A 5.8 GHz video transmitter in a small drone gives off up to 9 W and must stand upright in the cooling air, with its heat led into the metal frame plate. Datum: the rotors' centre on the plate's top (mm; y aft, z up). The transmitter is 27 square, centred at z = 15.5 and facing forward, with M2 holes on a 20 square. The back of its board lies at y = -17.9, on spacers 1.5 long; its hot stage, 13 x 18, stands 1.1 off that back and meets a soft 0.5 gap pad. The plate has M2 threads at (±9.5, -24.3) and a cable grommet with a 10 wide flange at (0, -25.3). A hood ends at y = -27 and a battery holder begins at y = -14.5. It serves outdoors up to 60 °C, and 20,000 are wanted each year.

Heat and support call for the same thing: a metal angle as wide as the transmitter. I pierce and blank it from 1.2 mm 5052-H32, which bends well and conducts about 138 W/mK, then fold it once at an inside radius of 1.2 mm.

From the hot stage to the foot's screws is about 23.5 mm. The resistance is 0.0235 / (138 x 0.027 x 0.0012) = 5.3 K/W, and the gap pad adds 0.7. At 9 W the stage would run some 54 K above the plate if the air took nothing, so full power on a hot day is still to be tested.

The foot points forward, so its two screws lie ahead of the transmitter and a driver reaches them from above. A notch of 5.2 mm radius passes the grommet. The upright's four holes are tapped M2; 1.2 mm gives three threads, enough for a unit of 4.5 g.

The model, in build123d:

```python
"""Video bracket. Stands the transmitter in the cooling air, and leads its heat into the plate. The datum, the plate's top, is at z = DECK = 35 here"""

from build123d import *

PLATE_Z, PLATE_T = 33, 2
DECK = PLATE_Z + PLATE_T
ROTORS = {"front left": (1, -1), "front right": (-1, -1), "rear right": (-1, 1), "rear left": (1, 1)}
M2 = 2
M2_CLEAR = 2.2
BOSS_D = 4.2
CABLE_Y = -25.3
CABLE_FLANGE = (10, 1.5)
VTX = (27, 27, 4.8)
VTX_HOLES = 20
VTX_Z = 50.5
BRACKET_T, BRACKET_BACK, BRACKET_TOE, BRACKET_TOP, BRACKET_CORNER, BRACKET_SCREW = 1.2, -15.2, -26.7, 63.5, 1.5, (9.5, -24.3)
NOTCH_R = CABLE_FLANGE[0] / 2 + 0.2  # the bracket's foot passes round the grommet
DOWN = (Align.CENTER, Align.CENTER, Align.MAX)
BRACKET_SCREWS = [(s * BRACKET_SCREW[0], BRACKET_SCREW[1]) for s in (1, -1)]
VTX_SCREWS = [(sx * VTX_HOLES / 2, sy * VTX_HOLES / 2) for sx, sy in ROTORS.values()]
BRACKET_FACE = Plane((0, BRACKET_BACK - BRACKET_T, VTX_Z), x_dir=(1, 0, 0), z_dir=(0, -1, 0))

with BuildPart() as bracket:
    with BuildSketch(Plane.YZ) as section:
        Polygon((BRACKET_TOE, DECK), (BRACKET_BACK, DECK), (BRACKET_BACK, BRACKET_TOP), (BRACKET_BACK - BRACKET_T, BRACKET_TOP),
                (BRACKET_BACK - BRACKET_T, DECK + BRACKET_T), (BRACKET_TOE, DECK + BRACKET_T), align=None)
        for inside, radius in ((0, 2 * BRACKET_T), (BRACKET_T, BRACKET_T)):
            fillet(section.vertices().sort_by_distance((BRACKET_BACK - inside, DECK + inside))[0], radius)
    extrude(amount=VTX[0] / 2, both=True)
    with BuildSketch(Plane.XY.offset(DECK)):
        with Locations((0, CABLE_Y - BOSS_D / 2)):
            SlotCenterToCenter(BOSS_D, 2 * NOTCH_R, rotation=90)
        with Locations(*BRACKET_SCREWS):
            Circle(M2_CLEAR / 2)
    extrude(amount=BRACKET_T, mode=Mode.SUBTRACT)
    fillet([*bracket.edges().filter_by(Axis.Y).group_by(Axis.Z)[-1], *bracket.edges().filter_by(Axis.Z).group_by(Axis.Y)[0]], BRACKET_CORNER)
    with Locations(BRACKET_FACE), Locations(*VTX_SCREWS):
        Cylinder(M2 / 2, BRACKET_T, align=DOWN, mode=Mode.SUBTRACT)

result = bracket.part
```
